Please design the cover that closes the outer side of a mower's drive wheel and keeps grass out of the hub. Measure from the wheel's middle plane, outward positive.

The hub is a glass-filled nylon moulding with a bore of 162.6 mm, open to its edge at 19.5. Six stands inside the bore end at 19.5 and reach from radius 70 to the bore. Midway between them are six windows, 14 mm wide, each with a ledge at 3.5 that faces inward and is 1 mm deep. The wheel screw's head reaches 15. Nothing may stand out beyond 36, or the mower gets too wide.

It turns at 38 rpm, brushes past shrubs and stones, and gets sun and the garden hose. It goes on last, by hand and without tools. We need 20,000 a year.

Fitting by hand without tools, with ledges waiting in the hub, calls for snap hooks moulded in one with the cover. ASA bends enough for that and keeps its surface in the sun.

The cover is a dish of 162 mm diameter with a 2.6 mm wall. Its rim rests on the six stands at 19.5. The face lies at 27 and a central cap ends at 32.5, inside the limit of 36. Six hooks reach 20 mm into the bore, and their barbs overlap the ledges by 0.7 mm with 0.1 mm of play. Bending a hook 2.1 mm thick by 0.7 mm over 16 mm strains it by 1.5 x 2.1 x 0.7 / 16² = 0.9 %.

The hooks narrow from 13 mm to about 10 at 4 degrees a side. Fingers of the cavity can then close beside them and form the barbs without slides. Six shallow spokes are raised 0.8 mm and hollowed as much behind, so the wall stays even and doesn't sink.

The part in build123d (millimetres):

```python
"""Wheel cover."""

import math
from build123d import *

ADD = Mode.ADD
CUT = Mode.SUBTRACT
ASIDE = Mode.PRIVATE
DRAFT = 1
ROOT_R = 1.3
SHUT_OFF = 4  # lean of an edge along which the mould's halves close on each other
RIM_BORE_R = 81.3
WHEEL_W = 39
COVER_R, COVER_WALL, SPOKES, SPOKE_TURN = 81, 2.6, 6, 16
HOOKS = 6
HOOK_W = 13
HOOK_Z = 3.5


def rise(run, degrees):
    return run * math.tan(math.radians(degrees))


def polar(r, degrees):
    return r * math.cos(math.radians(degrees)), r * math.sin(math.radians(degrees))


def oblong(w, h, r=0, u=0, v=0):
    return [(u + i * w / 2, v + j * h / 2, r) for i, j in ((1, -1), (1, 1), (-1, 1), (-1, -1))]


def anticlockwise(corners):
    area = sum(a[0] * b[1] - a[1] * b[0] for a, b in zip(corners, [*corners[1:], corners[0]]))
    return [(*c, 0)[:3] for c in (corners if area > 0 else corners[::-1])]


def legs(corners):
    """Each corner with its radius and the directions in which the outline comes and goes."""
    corners = anticlockwise(corners)
    points = [Vector(u, v) for u, v, _ in corners]
    return [(p, c[2], (p - points[k - 1]).normalized(), (points[(k + 1) % len(points)] - p).normalized()) for k, (p, c) in enumerate(zip(points, corners))]


def grown(corners, by):
    """The outline moved outward."""
    out = []
    for p, r, come, go in legs(corners):
        q = p + Vector(come.Y + go.Y, -come.X - go.X) * (by / (1 + come.dot(go)))
        out.append((q.X, q.Y, r and max(r + by * math.copysign(1, come.cross(go).Z), 0.5)))
    return out


def outline(corners):
    """A face from corners (u, v) or (u, v, radius)."""
    ends, edges = [], []
    for p, r, come, go in legs(corners):
        back = rise(r, come.get_angle(go) / 2)
        ends.append((p - come * back, p + go * back, come))
    for (start, end, come), following in zip(ends, [*ends[1:], ends[0]]):
        if (end - start).length > 1e-6:
            edges.append(Edge.make_tangent_arc(start, come, end))
        if (following[0] - end).length > 1e-6:
            edges.append(Edge.make_line(end, following[0]))
    return Face(Wire(edges, sequenced=True))


def pad(corners, start, end, draft=DRAFT, mode=ADD, on=Plane.XY):
    """Extrudes an outline from one level of a plane to another; it narrows on the way by the draft."""
    if draft < 0:
        corners, start, end, draft = grown(corners, rise(abs(end - start), -draft)), end, start, -draft
    face = on.offset(start) * outline(corners)
    if face.normal_at().dot(on.z_dir) * (end - start) < 0:
        face = -face
    solid = Solid.extrude_taper(face, on.z_dir * (end - start), draft) if draft else Solid.extrude(face, on.z_dir * (end - start))
    if mode != ASIDE:
        add(solid, mode=mode)
    return solid


def turned(profile, mode=ADD, at=(0, 0, 0)):
    """Revolves a half section (r, z) about z."""
    solid = Pos(*at) * Solid.revolve(Plane.XZ * outline(profile), 360, Axis.Z)
    if mode != ASIDE:
        add(solid, mode=mode)
    return solid


def spun(corners, degrees):
    c, s = polar(1, degrees)
    return [(u * c - v * s, u * s + v * c, *rest) for u, v, *rest in corners]


def hook_wedges(end):
    """The cover's hooks narrow from its rim toward their barbs."""
    return [pad(spun(oblong(20, HOOK_W, 0, COVER_R), 360 / HOOKS * k), WHEEL_W / 2, end, SHUT_OFF, ASIDE) for k in range(HOOKS)]


foot, face, cap = WHEEL_W / 2, 27, 32.5
outer = [(COVER_R, foot), (COVER_R - 0.05, foot + 1.5), (COVER_R - 8, face, 3), (19.5, face, 1), (14, cap, 1), (0, cap)]
inner = [(0, cap - COVER_WALL), (13, cap - COVER_WALL, ROOT_R), (18.5, face - COVER_WALL), (COVER_R - 8.7, face - COVER_WALL, ROOT_R), (COVER_R - 2.2, foot + 0.4), (COVER_R - 2.2, foot)]
hook = [(COVER_R, foot), (COVER_R - 2.2, foot), (COVER_R - 1.9, -0.5), (COVER_R, -0.5), (RIM_BORE_R + 0.7, HOOK_Z - 0.8), (RIM_BORE_R + 0.7, HOOK_Z - 0.1), (COVER_R + 0.15, HOOK_Z - 0.1)]
with BuildPart() as cover:
    turned([*outer, *inner])
    for k in range(SPOKES):
        spoke = spun([(26, -12, 4), (68, -7, 5), (68, 7, 5), (26, 12, 4)], SPOKE_TURN + 360 / SPOKES * k)
        pad(spoke, face, face + 0.8, 20)
        pad(grown(spoke, -1), face - COVER_WALL, face - COVER_WALL + 0.8, 20, CUT)
    ring = turned(hook, ASIDE)
    add([ring & wedge for wedge in hook_wedges(-1)])

result = cover.part
```
